A folding camera's bed is held open by jointed struts, and we need the pivot for their joints. It is fixed in a 3.0 mm hole through a 1.52 mm sheet, and a link 1.52 mm thick with a reamed 4.0 mm hole must turn on it freely. The worst pull on the link is 50 N, square to the pivot. Measured from the sheet's face on the link's side, there is 2.4 mm before the camera's wall; behind the sheet there is 1.1 mm. The same piece guides a sliding latch, 0.91 mm thick with 4.2 mm slots, which must keep a 1 mm felt pad squeezed against the sheet. Each camera takes six, so 6,000 a year, and they get damp.

The joint must hold for good yet leave the link free, so I use a shoulder rivet. The 3 mm tail is set behind the sheet, and the shoulder seats on its face, so setting can't pinch the link.

The shoulder is 3.97 mm across, for 0.03 mm of play in the hole, and 1.65 mm long, for 0.13 mm endwise. Under the latch it leaves 0.74 mm, which squeezes the pad by about a quarter. The 7 mm head is 0.6 mm thick and ends 2.25 mm from the sheet, inside the 2.4 mm. The set tail spreads to 4.4 mm and stands 0.5 mm proud.

At 50 N the tail shears at 50 / 7.1 = 7 MPa. Soft C10C steel is therefore strong enough, and its tail spreads without cracking. It is turned from bar and nickelled against damp.

The part in FreeCAD (millimetres):

```python
"""Pivot rivet, drawn as set; it is turned with a plain 3 mm tail, about 2.5 mm long, which is spread behind the sheet."""

import FreeCAD as App
import Part
from FreeCAD import Vector

SHEET = 1.52
RIVET_HEAD = 7
SHOULDER = 1.65
SHOULDER_D = 3.97
TAIL_D = 3

r = TAIL_D / 2

profile = Part.makePolygon([
    Vector(0, 0, SHOULDER + 0.6),
    Vector(RIVET_HEAD / 2 - 0.2, 0, SHOULDER + 0.6),
    Vector(RIVET_HEAD / 2, 0, SHOULDER + 0.4),
    Vector(RIVET_HEAD / 2, 0, SHOULDER),
    Vector(SHOULDER_D / 2, 0, SHOULDER),
    Vector(SHOULDER_D / 2, 0, 0),
    Vector(r, 0, 0),
    Vector(r, 0, -SHEET),
    Vector(r + 0.7, 0, -SHEET),
    Vector(r + 0.5, 0, -SHEET - 0.5),
    Vector(0, 0, -SHEET - 0.5),
    Vector(0, 0, SHOULDER + 0.6),
])

result = Part.Face(profile).revolve(Vector(0, 0, 0), Vector(0, 0, 1), 360)
Part.show(result)
```
